- Swing arm for a mobile robot's left drive wheel; it also houses the wheel's bearings. 50 a year.
- Datum: axle centre on the arm's outer face; x rearward, z up, y inward.
- On the axle, from outside: seal 40 x 7, two 6204 bearings (47 x 14) with a 5 mm spacer between them, then a 90 mm gearbox with a 47 mm pilot, 4 mm long, and four M6 threads on a 68 mm circle, at 45°.
- Pivot: x 200, z -40; two flanged bushes, 22 mm outside, in a fork that leaves 45.4 mm between their flanges.
- Spring from above: x -82, y 22.5; its 22 mm seat stands at z 0. 247 N at rest.
- Rubber stop over the axle at z 52.5; the wheel needs 7.5 mm of rise. A droop stop waits under the spring at z -35.5, for 10 mm of drop.
- Wheel load 460 N, 61.5 mm outside the arm's middle.

Bearing housing and arm are one piece of 6061-T6, so the axle stays parallel to the pivot. It is milled from plate, with both bores finished in one set-up.

The stack sets the thickness: 8 mm for the seal, 14 + 5 + 14 for bearings and spacer, and 4 for the gearbox's pilot make 45 mm. The step from 40 to 47 mm is the outer bearing's shoulder, and the pilot closes the other end.

A boss of 45 mm radius matches the gearbox. Its top stands 7.5 mm under the rubber stop, which gives the rise. The gearbox screws go in from outside, their heads sunk 6.5 mm.

A 32 mm deep beam runs to the pivot. The offset wheel twists it with 460 x 0.0615 = 28 N·m, under 3 MPa at 32 x 45 mm. Forward, a tail 20 mm thick has its top at axle height, where the spring's seat is pressed in. Its underside leaves 15.5 mm to the droop stop, about 10 mm at the wheel.

CAD program (FreeCAD, mm):

```python
"""Left drive arm. The origin is the brief's datum, but here x points rearward, y down and z inward."""

import math
import FreeCAD as App
import Part
from FreeCAD import Vector

CLEAR = {3: 3.4, 4: 4.5, 5: 5.5, 6: 6.6, 8: 9, 10: 11}  # clearance holes, ISO 273 medium
BEARING = {6001: (12, 17.1, 28, 8), 6201: (12, 18.4, 32, 10), 6204: (20, 28.6, 47, 14)}  # bore, inner ring, outside, width
LEAD_IN = 0.5
EDGE_BREAK = 0.3  # on cut edges that a hand meets
SLIP = 0.02  # what comes off a shaft for a slip fit
TIGHT = 0.01  # interference of a bearing seat
WHEEL_D = 180
AXLE_Z = WHEEL_D / 2
PIVOT_X, PIVOT_Z, PIVOT_R = -200, 50, 16
ARM_L, ARM_DROP = -PIVOT_X, AXLE_Z - PIVOT_Z
ARM_W = 45
ARM_R = 45
ARM_BLEND = 12
TAIL_L = 100
TAIL_T = 20
BUSH_D = 22
SEAL_D = 40
SEAL_SEAT = 8
WHEEL_BEARING_D = BEARING[6204][2]
GEARBOX_PCD = 68
SPRING_X = 82
SEAT_D = 22


def holes(d, spots, depth):
    """Plugs to cut holes with, reaching depth to both sides of the XY plane."""
    return [Part.makeCylinder(d / 2, 2 * depth, Vector(x, y, -depth)) for x, y in spots]


def circle_of(pcd, count, start=0):
    turns = [math.radians(start + 360 * k / count) for k in range(count)]
    return [(pcd / 2 * math.cos(a), pcd / 2 * math.sin(a)) for a in turns]


GEARBOX_SCREWS = circle_of(GEARBOX_PCD, 4, 45)


def arm_blank():
    """Seen from the gearbox, with the pivot toward +x."""
    housing = Part.makeCylinder(ARM_R, ARM_W)
    tail = Part.makeBox(TAIL_L, TAIL_T, ARM_W, Vector(-TAIL_L, -TAIL_T, 0))

    pivot = Vector(ARM_L, -ARM_DROP, 0)
    along = Vector(pivot).normalize()
    side = Vector(-along.y, along.x, 0) * PIVOT_R
    outline = Part.Wire([
        Part.LineSegment(pivot + side, side).toShape(),
        Part.LineSegment(side, side * -1).toShape(),
        Part.LineSegment(side * -1, pivot - side).toShape(),
        Part.Arc(pivot - side, pivot + along * PIVOT_R, pivot + side).toShape(),
    ])
    beam = Part.Face(outline).extrude(Vector(0, 0, ARM_W))

    blank = housing.fuse([tail, beam]).removeSplitter()
    corners = [e for e in blank.Edges
               if abs(math.hypot(e.CenterOfMass.x, e.CenterOfMass.y) - ARM_R) < SLIP]
    return blank.makeFillet(ARM_BLEND, corners)


GEARBOX_SINK = (11, 6.5)  # counterbore for an M6 cap screw


def make_drive_arm():
    """Bearing housing and swing arm in one, for the right wheel, with y up; the left arm is its mirror image"""
    seat = WHEEL_BEARING_D - TIGHT
    arm = arm_blank()
    arm = arm.makeChamfer(EDGE_BREAK, [e for e in arm.Edges if e.BoundBox.ZLength < SLIP])

    # seal and bearing seats, each with its lead-in
    arm = arm.cut(Part.makeCylinder(SEAL_D / 2, ARM_W))
    arm = arm.cut(Part.makeCone(SEAL_D / 2 + LEAD_IN, SEAL_D / 2, LEAD_IN))
    arm = arm.cut(Part.makeCylinder(seat / 2, ARM_W - SEAL_SEAT, Vector(0, 0, SEAL_SEAT)))
    arm = arm.cut(Part.makeCone(seat / 2, seat / 2 + LEAD_IN, LEAD_IN, Vector(0, 0, ARM_W - LEAD_IN)))

    for d, spots in ((BUSH_D, [(ARM_L, -ARM_DROP)]), (CLEAR[6], GEARBOX_SCREWS)):
        arm = arm.cut(holes(d, spots, 2 * ARM_W))
    bush_rims = [e for e in arm.Edges
                 if isinstance(e.Curve, Part.Circle) and abs(e.Curve.Radius - BUSH_D / 2) < SLIP]
    arm = arm.makeChamfer(LEAD_IN, bush_rims)
    arm = arm.cut(holes(GEARBOX_SINK[0], GEARBOX_SCREWS, GEARBOX_SINK[1]))
    arm = arm.cut(Part.makeCylinder(SEAT_D / 2, 3 * TAIL_T,
                                    Vector(-SPRING_X, -2 * TAIL_T, ARM_W / 2), Vector(0, 1, 0)))
    return arm


result = make_drive_arm().mirror(Vector(0, 0, 0), Vector(0, 1, 0))
Part.show(result)
```
